Design the upper end fitting for an air muscle that crosses two joints of a robot's leg. The muscle is a rubber tube of 9 mm bore in a braid, bound on over 13 mm of length, at 600 kPa. It pulls 690 N.

Above the muscle, the fitting slides in a spherical bush of 8 mm bore and 8 mm length, which tips into line. The travel is 27 mm. At the top of the travel, 6 mm must remain between the fitting's body and the bush, as that end gives under load. At the bottom, the joint to the tendon, a 4 mm cord, must still be above the bush.

Air arrives through a 4 mm tube from the side, glued in. The binding is 13 mm across, and the body should be no wider, since it hangs close to other muscles. Twelve are needed a year.

Everything but the air port, the eye and the two flats beside it is round about one axis, so the plug is turned in one piece from free-cutting steel.

The stem's length follows from the travel: 6 mm of room, 27 mm of travel and the 8 mm bush make 41 mm. At 51 mm the stem still stands 10 mm above the bush at the lowest point, enough for a 4.2 mm eye set 4.5 mm from its end. Its diameter is 7.95 mm, to slide in the 8 mm bore.

An eye simply drilled through the round stem would leave about 18 mm² of steel, at 39 MPa, but also sharp edges, over which the cord pulls with up to 690 N, and they would chafe it through. So both mouths of the eye are rounded to a radius of 1 mm and smoothed. Beside the eye the round stem is only 1.9 mm thick, too thin for that radius, so the stem's last 8 mm has two flats, 4.5 mm apart, on which the radius runs evenly round each mouth. The end between the flats is rounded to 1 mm too, since the cord passes over it. At the lowest point the flats still end 2 mm above the bush. About 14 mm² of steel remains across the eye, at 49 MPa, which this steel bears easily.

The head is 13 mm across, like the binding, and has a flat shoulder toward the bush. Below it, a 9 mm barb with two grooves, 2 mm wide, lets the binding sink in and take the pull.

A 3 mm bore runs up through the barb to a side port, 4.1 mm across and 6 mm deep, which leaves a thin gap for glue round the tube.

CAD program (CadQuery, mm):

```python
"""Sliding plug."""

import cadquery as cq

EDGE = 0.3
BAND_L = 13
BARB_D, BARB_GROOVE_D, BARB_GROOVES, GROOVE_W = 9, 8, (3, 8), 2
PLUG_D = 13
PLUG_HEAD = 8
AIR_BORE = 3
TUBE_D = 4
PORT_D = TUBE_D + 0.1
PORT_DEPTH = 6
STEM_D, STEM_L, EYE_D, EYE_IN = 7.95, 51, 4.2, 4.5
TONGUE_T, TONGUE_L, EYE_ROUND = 4.5, 8, 1  # the stem's flattened end, and the radius wherever the cord bears
STEM_TOP = PLUG_HEAD + STEM_L


def turned(*corners):
    """A turned body from its half section: (diameter, z)."""
    section = [(d / 2, z) for d, z in corners]
    return cq.Workplane("XZ").polyline(section).close().revolve(360, (0, 0), (0, 1))


def barb(way):
    """The grooved end that the hose is bound on, from its tip to its shoulder."""
    corners = [(0, BAND_L), (BARB_D - 1, BAND_L), (BARB_D, BAND_L - 0.5)]
    for z in BARB_GROOVES[::-1]:
        corners += [(BARB_D, z + GROOVE_W), (BARB_GROOVE_D, z + GROOVE_W), (BARB_GROOVE_D, z), (BARB_D, z)]
    return [(d, way * z) for d, z in corners + [(BARB_D, 0)]]


def ported_plug(end):
    air = (
        cq.Workplane("XY", origin=(0, 0, -BAND_L))
        .circle(AIR_BORE / 2)
        .extrude(BAND_L + PLUG_HEAD / 2 + 1)
    )
    bottom = PLUG_D / 2 - PORT_DEPTH
    port = (  # the 4 mm tube is glued in here
        cq.Workplane("XY", origin=(0, 0, PLUG_HEAD / 2))
        .polyline([(PLUG_D / 2, 0), (PLUG_D / 2, PORT_D / 2), (bottom, PORT_D / 2), (bottom - 0.3 * PORT_D, 0)])
        .close()
        .revolve(360, (0, 0), (1, 0))
    )
    return turned(*barb(-1), (PLUG_D, 0), *end).cut(air).cut(port)


def make_sliding_plug():
    plug = ported_plug([(PLUG_D, PLUG_HEAD - EDGE), (PLUG_D - 2 * EDGE, PLUG_HEAD), (STEM_D, PLUG_HEAD), (STEM_D, STEM_TOP - 0.5), (STEM_D - 1, STEM_TOP), (0, STEM_TOP)])
    tongue = (
        cq.Workplane("XY")
        .box(TONGUE_T, 2 * STEM_D, 4 * TONGUE_L)
        .edges("|Y")
        .fillet(EYE_ROUND)
        .translate((0, 0, STEM_TOP - 2 * TONGUE_L))
    )
    flats = (  # what is milled away round the tongue
        cq.Workplane("XY")
        .box(2 * STEM_D, 2 * STEM_D, 2 * TONGUE_L)
        .translate((0, 0, STEM_TOP))
        .cut(tongue)
    )
    eye = (
        cq.Workplane("YZ", origin=(0, 0, STEM_TOP - EYE_IN))
        .circle(EYE_D / 2)
        .extrude(STEM_D / 2, both=True)
    )
    return (
        plug.cut(flats)
        .cut(eye)
        .edges("%CIRCLE")
        .filter(lambda e: abs(e.radius() - EYE_D / 2) < 0.01)
        .fillet(EYE_ROUND)  # and smoothed, so that they don't chafe the cord
    )


result = make_sliding_plug()
```
